- What it does: links a rotor hub to a folding elbow, so that the hub drags the swashplate round while the swashplate rises and tilts.
- Hub end (datum): a lug 11.8 mm thick. Its furthest corner lies 14 mm from the pin.
- Elbow end: a second link, 11.8 mm thick and 12 mm deep, on a parallel axis 52 mm away. It folds to within 42 degrees of this arm, when the swashplate is at its highest and tilted 10 degrees.
- Both pins are 6 mm shoulder screws with 20 mm of shoulder; the bushes sit in the neighbours.
- Load: about 60 N along the pins, up to 84 mm from the hub's pin.
- It turns with the rotor at up to 540 rpm, outdoors. Five are made a year.

Both neighbours are tongues, so the arm is a fork at each end. The pins' shoulders set its width at 20 mm. Slots of 12 mm leave two cheeks of 4 mm.

The side load makes a moment of 60 x 0.084 = 5 N m at the hub. The cheeks, 16 mm apart, carry it as a push and a pull of about 310 N. Beside a pin hole each has 4 x 6 mm of section, so 13 MPa.

The hub's slot runs 17 mm past its pin, which clears the lug's corner. The elbow's runs 20 mm, for the other link. Folded to 42 degrees, its edges cross the arm's face 6 / tan 21 = 15.6 mm from the pin. The rounded corners of a 17 mm slot would leave room for only 14.6 mm there, so the elbow would jam at about 45 degrees and block the swashplate. At 20 mm they leave 17.6 mm, which gives 2 mm to spare along the arm. Between the slots 15 mm stays solid and ties the cheeks together.

It is milled from 7075: outline and both pin holes from one side, which keeps the holes parallel, then the two slots.

The part in CadQuery (millimetres):

```python
"""Scissor arm."""

import cadquery as cq

SCISSOR_ARM = 52
SCISSOR_TONGUE = 11.8
SCISSOR_PIN = 6
SCISSOR_W = 20
SCISSOR_T = 12


def make_scissor_arm():
    """From the hub's pin at the origin to the elbow on +x; the pins lie along y."""
    arm = (
        cq.Workplane("XY")
        .box(SCISSOR_ARM + SCISSOR_T, SCISSOR_W, SCISSOR_T)
        .edges("|Y")
        .fillet(4)
        .translate((SCISSOR_ARM / 2, 0, 0))
    )
    slots = (
        cq.Workplane("XY")
        .pushPoints([(0, 0), (SCISSOR_ARM - 3, 0)])  # the elbow's slot runs further in, to clear the folded link
        .box(34, SCISSOR_TONGUE + 0.2, 2 * SCISSOR_T)
        .edges("|Z")
        .fillet(3.2)
    )
    pins = (
        cq.Workplane("XZ")
        .pushPoints([(0, 0), (SCISSOR_ARM, 0)])
        .circle(SCISSOR_PIN / 2)
        .extrude(SCISSOR_W, both=True)
    )
    return arm.cut(slots).cut(pins)


result = make_scissor_arm()
```
